Under the left half of a bench-top laser cutter, a plinth has to close the gap between the welded steel bed and the cladding that hangs outside it. Measured from the left front corner of the 720 mm deep outline, the 6 mm base plate begins 20 mm in from the left, front and rear edges, with its underside 27 mm above the bench; the cladding fills those 20 mm and turns the front corner at 30 mm radius, and rubber feet of 36 mm diameter stand 39, 29 and 39 mm to the right at depths of 38, 360 and 682 mm. The plinth carries only itself, stays off the bench, leaves the front free beyond 380 mm for a hand that pulls the scrap drawer, and ends at the back where the source cover begins, at 257 mm; 300 are needed a year.

What is wanted is a ledge round three sides of the base plate, with no load on it. I cut it as one C-shaped piece from 10 mm S235 plate: it welds to the steel bed, and there are no corner joints to align. Its underside stays 17 mm above the bench.

The legs are 24 mm wide. Of that, 20 mm lie under the cladding and 4 mm lap under the base plate for the weld. The outer front corner has the cladding's 30 mm radius, so the two edges run together.

Hollows of 38 mm diameter leave 1 mm round each foot. The middle foot stands furthest out: its hollow takes 14 mm of the leg and leaves 10 mm, which is enough where nothing bears on it. The front leg stops at 370 mm to keep the hand's way to the drawer open, the rear one at 257 mm.

The part in CadQuery (millimetres):

```python
"""Left plinth.

x runs to the right from the machine's middle, 475 from the left edge of the outline; y rearward from its front edge, z up from the bench.
"""

import cadquery as cq


def both(half, mid=0):
    return (mid - half, mid + half)


SIDES = both(475)
DEPTH = 720
PLINTH_Z = (17, 27)
PLINTH_W, PLINTH_R, FINGER_GAP = 24, 15, (-105, 228)
CORNER_R = 30
MID_X = 52  # middle of the source cover, which is as wide as CHAMBER
CHAMBER = both(270, MID_X)
FOOT_D = 36
FOOT_X = 436
FOOT_INSET = 38
LEFT_FOOT_X = -446
FEET = [(-FOOT_X, FOOT_INSET), (-FOOT_X, DEPTH - FOOT_INSET), (LEFT_FOOT_X, DEPTH / 2)]

side = SIDES[0]
front_end = FINGER_GAP[0]
back_end = CHAMBER[0]
radius = CORNER_R
height = PLINTH_Z[1] - PLINTH_Z[0]

inner = side + PLINTH_W
bar = (
    cq.Workplane("XY", origin=(0, 0, PLINTH_Z[0]))
    .polyline([(front_end, 0), (side, 0), (side, DEPTH), (back_end, DEPTH), (back_end, DEPTH - PLINTH_W),
               (inner, DEPTH - PLINTH_W), (inner, PLINTH_W), (front_end, PLINTH_W)])
    .close()
    .extrude(height)
)
bar = bar.edges("|Z and <X and <Y").fillet(radius)
bar = bar.edges("|Z and <X and >Y").fillet(2)
bar = (
    bar.edges("|Z")
    .edges(cq.selectors.BoxSelector((inner - 1, 1, PLINTH_Z[0]), (inner + 1, DEPTH - 1, PLINTH_Z[1])))
    .fillet(PLINTH_R)
)

feet = (
    cq.Workplane("XY", origin=(0, 0, PLINTH_Z[0]))
    .pushPoints(FEET)
    .circle((FOOT_D + 2) / 2)
    .extrude(height)
)

result = bar.cut(feet)
```
